Eight 8.5 mm balls must stay 45 degrees apart on a 39 mm circle, between a 34 mm inner and a 44 mm outer ring shoulder. Two of these parts, one from each side, meet in the plane of the balls and are joined for good between them. They carry no bearing load and turn with the balls at up to 590 rpm, in grease, from -15 to 80 °C. Rubber seals stand 5.6 mm from the plane of the balls on each side. With two per bearing, the need is 100,000 a year.

The cage only spaces the balls, so soft DC01 strip, 0.6 mm thick, is enough, and at this number it is pressed. Eight domes with an inside radius of 4.4 mm follow the balls with 0.15 mm of play. Their backs reach 5.0 mm from the ball plane, 0.6 mm short of the seals.

The band is 3.8 mm wide and centred on the ball circle, which leaves 0.6 mm to each ring shoulder. Between the domes the strip lies flat against its twin, with a 1.3 mm hole in each flat for a 1.2 mm rivet. The bends at the domes have a 0.6 mm inside radius, so that the strip draws without tearing. The rim is trimmed and the holes pierced after the domes are formed, because drawing would pull them out of place.

The part in CadQuery (millimetres):

```python
"""Cage half."""

import math

import cadquery as cq

BALLS, BALL_D, PITCH_R = 8, 8.5, 19.5  # sized for 14 kN dynamic and 7.88 kN static, exact size
CAGE_W, CAGE_T, CAGE_PLAY, CAGE_BEND = 3.8, 0.6, 0.15, 0.6
RIVET_HOLE = 1.3
BALL_STEP = 360 / BALLS
CAGE_POCKET_R = BALL_D / 2 + CAGE_PLAY


def cage_form(lift):
    """A plate with a dome over each ball, as a solid up to `lift` above the cage half's inner face."""
    # centre of the bend between plate and dome
    bend_z = CAGE_BEND + CAGE_T
    bend_x = math.sqrt((CAGE_POCKET_R + bend_z) ** 2 - bend_z**2)
    dome_r = CAGE_POCKET_R + lift
    ratio = dome_r / (CAGE_POCKET_R + bend_z)
    dome = (
        cq.Workplane("XZ")
        .moveTo(0, -BALL_D)
        .lineTo(0.75 * BALL_D, -BALL_D)
        .lineTo(0.75 * BALL_D, lift)
        .lineTo(bend_x, lift)
        .tangentArcPoint((bend_x * ratio, bend_z * ratio), relative=False)
        .tangentArcPoint((0, dome_r), relative=False)
        .close()
        .revolve(360, (0, 0, 0), (0, 1, 0))
        .val()
    )
    domes = (
        cq.Workplane("XY")
        .polarArray(PITCH_R, 0, 360, BALLS)
        .eachpoint(lambda loc: dome.moved(loc))
    )
    return (
        cq.Workplane("XY", origin=(0, 0, -BALL_D))
        .circle(PITCH_R + BALL_D)
        .extrude(BALL_D + lift)
        .union(domes)
    )


outside, inside = cage_form(CAGE_T), cage_form(0)
cage = (
    cq.Workplane("XY")
    .circle(PITCH_R + CAGE_W / 2)
    .circle(PITCH_R - CAGE_W / 2)
    .extrude(BALL_D, both=True)
    .intersect(outside)
    .cut(inside)
)
rivet_holes = (
    cq.Workplane("XY")
    .polarArray(PITCH_R, BALL_STEP / 2, 360, BALLS)
    .circle(RIVET_HOLE / 2)
    .extrude(BALL_D, both=True)
)

result = cage.cut(rivet_holes)
```
